Please design the seal through which a servo motor's power wires leave its frame. There are four wires, each 2 mm over the insulation, in a row at 4.3 mm pitch.

Heights are from the motor's axis, which runs across the row. The wires pass a round-ended opening, 17 × 4 mm, that goes through the frame's wall from 37 to 40 and through a plastic seat on it up to 44. Inside, the frame is a round bore of 37 radius. Above the seat's flat top there is free room up to 65.

The bush is threaded on the wires at the bench, then pushed in from outside with no access from within. It must hold itself there until the inside is filled with epoxy resin, which will lock its foot. After that it has to seal to IP55 and steady the wires against bending. The frame runs at up to 95 °C, often oily. One a motor, 30,000 a year.

The bush must squeeze, snap and resist oil, so it is nitrile, transfer-moulded with the wire holes formed by pins that draw out to both ends.

All sealing fits have 0.3 of squeeze: a 17.3 × 4.3 stem in the 17 × 4 opening, and 1.7 mm holes on the 2 mm wires. That leaves 2.6 mm of rubber between wires and 1.3 beside them.

The foot is curved like the bore and stands 1.4 mm into it, at a radius of 35.6. A barb on its two long sides projects 0.8 past the opening. It tapers toward the foot, so it enters from outside and then catches under the wall. The resin later surrounds this foot.

On the seat rests a neck, 18.6 × 7.4 and 4 high, which stops the stem. Above it a head of 20.8 × 9.4 rises another 10 to a height of 58. The wires are thus held over 22 mm, and bend only beyond the head.

The model, in CadQuery:

```python
"""Outlet bush. Seals the four wires, and snaps through the base and the frame's wall into the stator's resin; the origin is on the motor's axis."""

import math
import cadquery as cq

SQUARE = 80
BODY_EDGE_R = 1
SLIP = 0.04
SQUEEZE = 0.3  # by which a rubber seal is larger than its hole, and its bore smaller than its lead
PILOT_CHAMFER = 0.3
FRAME_REAR_BORE = 74
COVER_EDGE_R = 0.7
BARB = 0.8
OUTLET_BASE = (33, 16, 4)
BUSH_NECK, BUSH_HEAD, BUSH_SEAM = (18.6, 7.4, 4), (20.8, 9.4, 10), (16, 0.6, 0.3)
WINDOW, BUSH_FOOT_R = (17, 4), 35.6
WIRE_D = 2
WIRE_PITCH = 4.3


def from_above(y):
    """A workplane square to y that faces down."""
    return cq.Workplane("XZ", origin=(0, y, 0))


seat, stem = SQUARE / 2 + OUTLET_BASE[2], [size + SQUEEZE for size in WINDOW]

# stem and barb
bush = from_above(seat).slot2D(*stem).extrude(seat - BUSH_FOOT_R + WINDOW[1] / 2)
barb = [
    (BUSH_FOOT_R, -stem[1] / 2),
    (FRAME_REAR_BORE / 2 - PILOT_CHAMFER, -WINDOW[1] / 2 - BARB),
    (FRAME_REAR_BORE / 2 - SLIP, -WINDOW[1] / 2 - BARB),
]
arc = 2 * math.degrees(math.asin((WINDOW[0] - WINDOW[1]) / FRAME_REAR_BORE))
bush = bush.union(
    cq.Workplane("XZ")
    .polyline([*barb, *[(r, -z) for r, z in reversed(barb)]])
    .close()
    .revolve(arc, (0, 0, 0), (0, 1, 0))
    .rotate((0, 0, 0), (0, 0, 1), 90 - arc / 2)
)
bush = bush.cut(cq.Workplane("XY").circle(BUSH_FOOT_R).extrude(WINDOW[1], both=True))

width, length, height = BUSH_NECK
neck = from_above(seat).rect(width, length).extrude(-height).edges("|Y").fillet(BODY_EDGE_R)

y = seat + BUSH_NECK[2]
width, length, height = BUSH_HEAD
head = (
    from_above(y)
    .rect(width, length)
    .extrude(-height)
    .edges("|Y")
    .fillet(BODY_EDGE_R)
    .faces(">Y")
    .edges()
    .fillet(COVER_EDGE_R)
)
bush = bush.union(neck).union(head)

for side in (1, -1):
    seam = cq.Workplane("XY").box(*BUSH_SEAM[:2], 2 * BUSH_SEAM[2])
    bush = bush.cut(seam.translate((0, y + height / 2, side * length / 2)))

wires = from_above(0).rarray(WIRE_PITCH, 1, 4, 1).circle((WIRE_D - SQUEEZE) / 2).extrude(-SQUARE)
result = bush.cut(wires)
```
